We need the rear corner post of a robot's sheet-metal tower, at its leading end. Heights are from the tower floor's top face, where the post stands; an M6 screw comes up 10.5 mm in from both outer faces.

Two 1.5 mm panels meet at this corner and should lie flush with it. Each starts 23.5 mm from the corner and is fixed 40 mm from it, at heights of 39, 539, 1,039 and 1,539 mm. Two inner frames are screwed to it from outside, behind the side panel, also 40 mm in, at 825.5 and 1,469 mm.

The roof lifts off during use and must not touch the post. Its underside is at 1,737 mm along a line 270 mm in from the rear face, and falls from there to the rear at 27°. People lean on the tower with up to 150 N. The other three corners need the same section; 40 robots a year.

The same section on four corners of 40 robots makes an extrusion worthwhile, and it brings the panel rebates and the screw port with it. The material is 6063-T6.

Each leg is 46 mm wide. The first 23 mm is the visible face, with a 12 mm radius at the corner. The rest is set back 1.5 mm, so the panel lies flush with a 0.5 mm seam. Behind the panel the leg is only 2 mm thick, but it ends in a pad 11 mm wide and 4 thick, which holds the M4 threads 40 mm from the corner. The corner's core has a port for the M6 screw, tapped 18 mm deep.

The inner frames' screws lie under a panel, so their holes are countersunk. Both legs are drilled alike.

The top is sawn at 27°, about 2.5 mm under the roof. That leaves the post 1,597 mm high at its rear face.

The model, in build123d:

```python
"""Leading rear post. z = 0 is the ground under the robot, 261 below the tower floor's top face; x runs in from the side face, and y from the rear face."""

from build123d import *

HEIGHT = 2000
THIN = 1.5
CLEAR = {3: 3.4, 4: 4.5, 5: 5.5, 6: 6.6, 8: 9, 10: 11}  # ISO 273 clearance holes
PITCH = {3: 0.5, 4: 0.7, 5: 0.8, 6: 1, 8: 1.25, 10: 1.5, 12: 1.75}  # ISO 261 coarse threads
DECK_Z, DECK_T = 232, 8
RAIL_H = 15
TOWER_L, TOWER_W, TOWER_R = 510, 360, 12
FLOOR_T = 6
RIDGE_Y, SLOPE, CAP_T, CAP_GAP = -90, 27, 2, 2.5  # the roof falls to the rear
POST_FACE, POST_LEG, POST_WALL, POST_CORE, POST_PORT, POST_SCREW = 23, 46, 4, 17, 10.5, 40
POST_WEB, POST_PAD = 2, 11  # each leg is a thin web, with a pad of the full wall for the screws
POST_THREAD = 18
REAR_SCREW_Z = (300, 800, 1300, 1800)
RING_T = 2.5
RING_SCREW_DOWN = 16
MID_RING_Z = 1100
STAGES = 6
MOUTH_Z, MOUTH_STEP, HEAD_STEP = 1758, 24, 32  # top of the fixed tube of the telescopic mast inside the tower; each further tube stands a step higher
COLLAR_SKIRT = 12
DECK_TOP = DECK_Z + DECK_T
FLOOR_Z = DECK_TOP + RAIL_H
FLOOR_TOP = FLOOR_Z + FLOOR_T
TUBE_TOP = [MOUTH_Z + MOUTH_STEP * n for n in range(STAGES)] + [MOUTH_Z + MOUTH_STEP * (STAGES - 1) + HEAD_STEP]
RING_Z = (MID_RING_Z, TUBE_TOP[0] - COLLAR_SKIRT - RING_T)
CAP_Z = HEIGHT - CAP_T
WALL_TOP = CAP_Z - CAP_GAP
AFT = (-1, 0, 0)
RIGHT = (0, -1, 0)
HIGH = (Align.CENTER, Align.CENTER, Align.MAX)


def seat(at, out, along=None):
    """A place whose z points along out."""
    return Location(Plane(at, x_dir=along, z_dir=out))


FLIP = Rot(180, 0, 0)
POSTS = [Pos(s * TOWER_L / 2, t * TOWER_W / 2) * Rot(0, 0, 90 * k) for k, (s, t) in enumerate([(-1, -1), (1, -1), (1, 1), (-1, 1)])]


def holes(places, d, depth=None):
    """Holes along each place's z: right through, or from the place down to a depth."""
    with Locations(*places):
        Cylinder(d / 2, depth or 400, align=HIGH if depth else Align.CENTER, mode=Mode.SUBTRACT)


def countersunk(places, size, depth):
    """Seats for ISO 10642 screws."""
    with Locations(*places):
        CounterSinkHole(CLEAR[size] / 2, 1.12 * size, depth, 90)


def circles(points, d):
    with Locations(*points):
        Circle(d / 2, mode=Mode.SUBTRACT)


def post_section():
    """Corner extrusion: a rounded face, a rebate for each panel, and a screw port. The origin is the tower's corner."""
    back, web, pad = THIN + POST_WALL, THIN + POST_WEB, POST_LEG - POST_PAD
    leg = [(POST_FACE, 0), (POST_FACE, THIN), (POST_LEG, THIN), (POST_LEG, back), (pad, back), (pad - back + web, web), (POST_CORE, web)]
    with BuildSketch() as section:
        Polygon((0, 0), *leg, (POST_CORE, POST_CORE), *[(v, u) for u, v in leg[::-1]], align=None)
        for corner, r in (((0, 0), TOWER_R), ((POST_CORE, POST_CORE), POST_CORE - POST_PORT)):
            fillet(section.vertices().sort_by_distance((*corner, 0))[0], r)
        circles([(POST_PORT, POST_PORT)], 6 - PITCH[6])
    return section.sketch


place = POSTS[2]
heights = REAR_SCREW_Z
lead = []

with BuildPart() as post:
    with BuildSketch(Plane.XY.offset(FLOOR_TOP)):
        add(post_section())
    extrude(amount=WALL_TOP - FLOOR_TOP)
    if place.position.Y > RIDGE_Y:
        split(bisect_by=Plane(place.inverse() * Pos(0, RIDGE_Y, WALL_TOP) * Rot(-SLOPE, 0, 0)), keep=Keep.BOTTOM)
    holes([Pos(POST_PORT, POST_PORT, FLOOR_TOP) * FLIP], 6, POST_THREAD)
    both_legs = lambda along, z: [seat((along, THIN, z), RIGHT), seat((THIN, along, z), AFT)]
    for d, along, z in [(4, POST_SCREW, z) for z in heights] + lead:
        holes(both_legs(along, z), d, POST_WALL)
    for z in RING_Z:
        countersunk(both_legs(POST_SCREW, z + RING_T - RING_SCREW_DOWN), 4, POST_WALL)

result = post.part
```
